A suction head for cartons has two rows of five cups, and this part carries one row and feeds it with vacuum. From the middle of its underside, the cups' spring stems screw in from below with G1/4 threads at 0, ±125 and ±250 mm. An 8 mm hose from the ejector arrives from above at +160 mm, in a G1/4 fitting. Four cross members, 40 mm high and level with the underside, meet its side at ±125 and ±280 mm. Each has two M6 threads 24 mm apart, 31 mm up, and the inner two hang from the head. A cup pulls with up to 170 N. Eighty are wanted a year, and the head should stay light.

If the beam that holds the cups is also the air line, five hoses and their fittings disappear. I saw 600 mm from a bored 6063 manifold profile, 30 × 40 mm. Its 8 mm bore runs the whole length, 14 mm above the underside, so each stem's port reaches it directly.

The inlet is drilled down from the top at +160 mm and meets the same bore. Both ends of the bore are tapped G1/4 for screw plugs.

The 6.6 mm cross holes for the M6 screws lie 31 mm up, which leaves almost 10 mm of metal above the bore and 7 mm above the threads at its ends, so no screw can open a leak. The outermost cup pulls 125 mm beyond its support: 170 × 125 on about 5,200 mm³, at the port there, gives 4 MPa.

The part in OpenSCAD (millimetres):

```openscad
// Vacuum bar. A bored profile: the vacuum runs from its inlet to all five stems.

$fn = 96;
eps = 0.01;

clear_6 = 6.6;

// ISO 228 G1/4 air port
g14_d = 13.16;
g14_core = 11.8;
g14_deep = 10.5;

post_x = 125;

bar_w = 30;
bar_h = 40;
bar_l = 600;
bar_bore = 8;
bar_bore_z = 14;
bar_screw_z = 31;
bar_screws = 24;
bar_cross = [post_x, 280];
bar_cups = 5;
bar_cup_pitch = 125;
bar_inlet = 160;

function row(pitch, number, middle = 0) =
    [for (k = [0 : number - 1]) middle + pitch * (k - (number - 1) / 2)];

cross_x = [for (side = [-1, 1], x = bar_cross) side * x];
cross_screws = [for (x = cross_x, dx = row(bar_screws, 2)) x + dx];

// A hole from the origin down along -z
module hole(d, depth) {
    translate([0, 0, -depth])
        cylinder(d = d, h = depth + eps);
}

module port(depth) {
    hole(g14_d, g14_deep);
    hole(g14_core, depth);
}

module bar_ports() {
    for (x = row(bar_cup_pitch, bar_cups))
        translate([x, 0, 0])
            rotate([180, 0, 0])
                port(bar_bore_z);

    translate([bar_inlet, 0, bar_h])
        port(bar_h - bar_bore_z + 5);

    for (side = [-1, 1])
        translate([side * bar_l / 2, 0, bar_bore_z])
            rotate([0, side * 90, 0])
                port(bar_bore_z);
}

module bar() {
    difference() {
        translate([-bar_l / 2, -bar_w / 2, 0])
            cube([bar_l, bar_w, bar_h]);

        translate([0, 0, bar_bore_z])
            rotate([0, 90, 0])
                cylinder(d = bar_bore, h = bar_l + 2 * eps, center = true);

        bar_ports();

        for (x = cross_screws)
            translate([x, 0, bar_screw_z])
                rotate([90, 0, 0])
                    cylinder(d = clear_6, h = bar_w + 2 * eps, center = true);
    }
}

bar();
```
